- Forms the front and sides of a robotic mower, meets obstacles first, and shifts on the chassis so that a sensor trips.
- Datum: x forward from the drive axle, y from the centreline, z up from the lawn (mm).
- Hangs on four rubber posts at (215, ±168) and (345, ±168). Their 9 mm necks grip a 3.5 mm plate whose top is at z 99.
- Six fixed 11 mm chassis posts pass through it at (166, ±134), (288, ±134) and (386, ±52). Each ends in a 30 mm washer with its top at z 95.
- Travel: 5 each way along x, and 5 sideways at the front posts, which makes about 7 at the nose.
- Carries an 8 × 4 magnet at (370, 0), flush with z 99.
- Clears the 20 mm washers on the caster stems at (355, ±127), and a screwdriver at (298, ±153).
- A separate skirt hangs below it from x 200 forward, its top at z 102.
- Chassis floor above at z 100; top cover's hem from z 137.
- Leaves room for the cutter, whose clamp ring is 159 across at (190, 0) and hangs down to z 92, and for the drive wheels, whose tyres reach forward to x 111.
- Hits: 14.1 kg at 0.6 m/s, outdoors. 20,000 a year.

The rim must take knocks and still slide freely. PP is tough and cheap, but plain grades turn brittle in sunlight, so it must be an impact copolymer with a UV stabiliser. At 20,000 a year one injection mould can form the band, floor and screw bosses together.

The floor is 3.5 mm thick, from z 95.5 to 99. That leaves 1 mm under the chassis and 0.5 above the washers.

The rear pair of posts runs in slots of 21.1 × 12.4 mm, which give 5 mm fore and aft but only 0.7 sideways. The other four run in round holes of 21.1, so the nose can also swing. At the caster stems, a washer's 10 mm radius plus 5 of travel needs 15, and the 36 mm holes give 18.

Round the outside stands a hollow band up to z 128, which stays 9 mm below the cover's hem. It is open underneath, so it leaves the mould without slides, and holds ten bosses for the skirt's screws. The magnet presses into a 7.9 mm pocket.

The part in build123d (millimetres):

```python
"""Bumper rim."""

import math
from build123d import *

WALL = 3.5
DRAFT = 1
BOSS_M = 7.5
PILOT_M = 2.85
SIDES = (-1, 1)  # right, left


def paired(places):
    """Each place and its twin on the other side."""
    return [(x, side * y) for x, y in places for side in (SIDES if y else (1,))]


def whole(half):
    """A symmetric outline from its left half, listed from tail to nose."""
    return [(x, -y, *r) for x, y, *r in half] + [c for c in half[::-1] if c[1]]


def oblong(x0, x1, y0, y1, r=0):
    return [(x0, y0, r), (x1, y0, r), (x1, y1, r), (x0, y1, r)]


TOP_SCREWS = paired([(-49, 153), (88, 153), (298, 153)])
MOUNTS = paired([(215, 168), (345, 168)])
MOUNT_NECK = 9
RIM_POSTS, RIM_POST_D, BUMP = paired([(166, 134), (288, 134), (386, 52)]), 11, 5  # the first two run in slots
RIM_FLOOR = 99
BUMP_MAGNET = (370, 0)
FAR_MAGNET_D, FAR_MAGNET_T = 8, 4  # the bump magnet, whose sensor lies above the chassis floor
RIM_TAIL = 128
RIM_TOP = 128
SKIRT_TOP = 102
SKIRT_FOOT = 54
RIM_PLAN = whole([(60, 236), (384, 218, 62), (485, 90, 70), (489, 0, 600)])
RIM_FLARE, RIM_BAND, RIM_CHAMFER, RIM_WIDE, RIM_STEP = 3, 108, 20, 27, 77
SKIRT_TAIL = [(198, 44), (199.5, 82, 8), (224, SKIRT_TOP, 8)]
RIM_OPENING = whole([(100, 116), (322, 116, 10), (345, 60, 20)])
SKIRT_SCREWS = paired([(250, 213), (345, 208), (424, 147), (473, 66), (475, 22)])
CASTERS = paired([(355, 127)])
SIDE_VIEW = Plane.XZ  # sketch x, z; its normal points to the right side of the mower


def lean(height, angle=DRAFT):
    return abs(height) * math.tan(math.radians(angle))


def outline(corners, inset=0):
    """A closed wire through corners (x, y) or (x, y, radius), set in by inset."""
    if sum(a[0] * b[1] - b[0] * a[1] for a, b in zip(corners, corners[1:] + corners[:1])) < 0:
        corners = corners[::-1]
    points, bends = [Vector(*c[:2]) for c in corners], []
    for k, p in enumerate(points):
        a, b = (p - points[k - 1]).normalized(), (points[(k + 1) % len(points)] - p).normalized()
        turn = math.atan2(a.cross(b).Z, a.dot(b))
        inward = Vector(-a.Y - b.Y, a.X + b.X).normalized()
        p += inward * inset / math.cos(turn / 2)
        if len(corners[k]) > 2 and corners[k][2]:
            r = max(corners[k][2] - math.copysign(1, turn) * inset, 0.5)
            run = r * abs(math.tan(turn / 2))
            bends.append((p - a * run, p + inward * math.copysign(r / math.cos(turn / 2) - r, turn), p + b * run))
        else:
            bends.append((p,))
    edges = []
    for bend, following in zip(bends, bends[1:] + bends[:1]):
        edges += [Edge.make_three_point_arc(*bend)] if len(bend) > 1 else []
        edges.append(Edge.make_line(bend[-1], following[0]))
    return Wire(edges)


def stepped(corners, levels, plane=Plane.XY):
    """A ruled loft of one outline through levels (inset, height)."""
    return Solid.make_loft([plane.offset(z) * outline(corners, inset) for inset, z in levels], ruled=True)


def drafted(corners, z0, z1, inset=0, angle=DRAFT, plane=Plane.XY):
    """An extrusion that narrows from z0 toward z1."""
    return stepped(corners, [(inset, z0), (inset + lean(z1 - z0, angle), z1)], plane)


def slab(corners, z0, z1, inset=0, plane=Plane.XY):
    return Solid.extrude(plane.offset(z0) * Face(outline(corners, inset)), plane.z_dir * (z1 - z0))


def rod(at, z0, z1, d, plane=Plane.XY):
    return plane.location * Pos(*at, min(z0, z1)) * Solid.make_cylinder(d / 2, abs(z1 - z0))


def post(at, z0, z1, d, angle=0.7, plane=Plane.XY):
    """A round boss from its root z0 to its tip z1, where it is d across."""
    radii = (d / 2 + lean(z1 - z0, angle), d / 2)
    return plane.location * Pos(*at, min(z0, z1)) * Solid.make_cone(*(radii if z1 > z0 else radii[::-1]), abs(z1 - z0))


def cored(at, mouth, end, d, plane=Plane.XY):
    """A moulded hole that is d across at its mouth and narrows toward its end."""
    return post(at, mouth, end, d - 2 * lean(end - mouth, 0.6), 0.6, plane)


def boss(at, z0, z1, d=BOSS_M, pilot=PILOT_M):
    """A screw boss from its root z0 to its tip z1."""
    return post(at, z0, z1, d) - cored(at, z1, z0, pilot)


def faceted(body, facets, wall=0, twin=True):
    """Cuts away what lies above each plane through three points, and above its twin on the other side."""
    for points in facets:
        for side in SIDES if twin and any(p[1] for p in points) and not square_to_x(points) else (1,):
            a, b, c = (Vector(x, side * y, z) for x, y, z in points)
            up = (b - a).cross(c - a).normalized()
            up *= math.copysign(1, up.Z)
            body = body.split(Plane(a - up * wall, z_dir=up), Keep.BOTTOM)
    return body


def square_to_x(points):
    a, b, c = map(Vector, points)
    return abs((b - a).cross(c - a).Y) < 1e-6


def other_side(shape):
    return shape.mirror(Plane.XZ)


def holes(places, z0, z1, d):
    return [rod(at, z0, z1, d) for at in places]


def skirt_zone():
    return slab([*SKIRT_TAIL, (520, SKIRT_TOP), (520, SKIRT_TAIL[0][1])], -250, 250, plane=SIDE_VIEW)


def body(wall):
    foot, band = SKIRT_FOOT - wall, RIM_BAND - 0.4 * wall
    ring = stepped(RIM_PLAN, [(wall - lean(SKIRT_TOP - foot, RIM_FLARE), foot), (wall + lean(band - SKIRT_TOP, RIM_FLARE), band), (RIM_CHAMFER + 0.4 * wall, RIM_TOP - wall)])
    ring = faceted(ring, [((RIM_TAIL, 0, SKIRT_FOOT), (RIM_TAIL, 9, SKIRT_FOOT), (RIM_TAIL + 1, 0, RIM_STEP)),
                          ((RIM_TAIL + 2, 0, RIM_STEP + 6), (RIM_TAIL + 2, 9, RIM_STEP + 6), (RIM_TAIL + 32, 0, RIM_TOP))], wall)
    notch = slab(oblong(100, 220, 180, 260), RIM_STEP - wall, 140).split(Plane((180, 231 - 1.1 * wall, RIM_STEP), z_dir=(-0.42, 1, 0.12)), Keep.TOP)
    return ring.cut(notch, other_side(notch), drafted(RIM_PLAN, RIM_TOP + 1, RIM_FLOOR - wall, RIM_WIDE - wall, 2))

under, reach, slot = RIM_FLOOR - WALL, RIM_POST_D / 2 + BUMP + 0.05, RIM_POST_D / 2 + 0.7
with BuildPart() as rim:
    add(body(0))
    add(body(WALL).cut(*(boss(at, RIM_TOP, SKIRT_TOP) for at in SKIRT_SCREWS)), mode=Mode.SUBTRACT)
    add(skirt_zone() - slab(RIM_PLAN, 40, 110, RIM_CHAMFER), mode=Mode.SUBTRACT)
    add(drafted(RIM_OPENING, 110, 40), mode=Mode.SUBTRACT)
    add(post(BUMP_MAGNET, under, RIM_FLOOR - FAR_MAGNET_T - 2, FAR_MAGNET_D + 5))
    add([slab(oblong(x - reach, x + reach, y - slot, y + slot, RIM_POST_D / 2), under, RIM_FLOOR) for x, y in RIM_POSTS[:2]] + holes(RIM_POSTS[2:], under, RIM_FLOOR, 2 * reach), mode=Mode.SUBTRACT)
    add([*holes(CASTERS, under, RIM_FLOOR, 36), *holes(MOUNTS, under, RIM_FLOOR, MOUNT_NECK), rod(BUMP_MAGNET, RIM_FLOOR - FAR_MAGNET_T, RIM_FLOOR, FAR_MAGNET_D - 0.1),
         *holes(TOP_SCREWS[4:], under, RIM_FLOOR, 10)], mode=Mode.SUBTRACT)  # the last let a driver through

result = rim.part
```
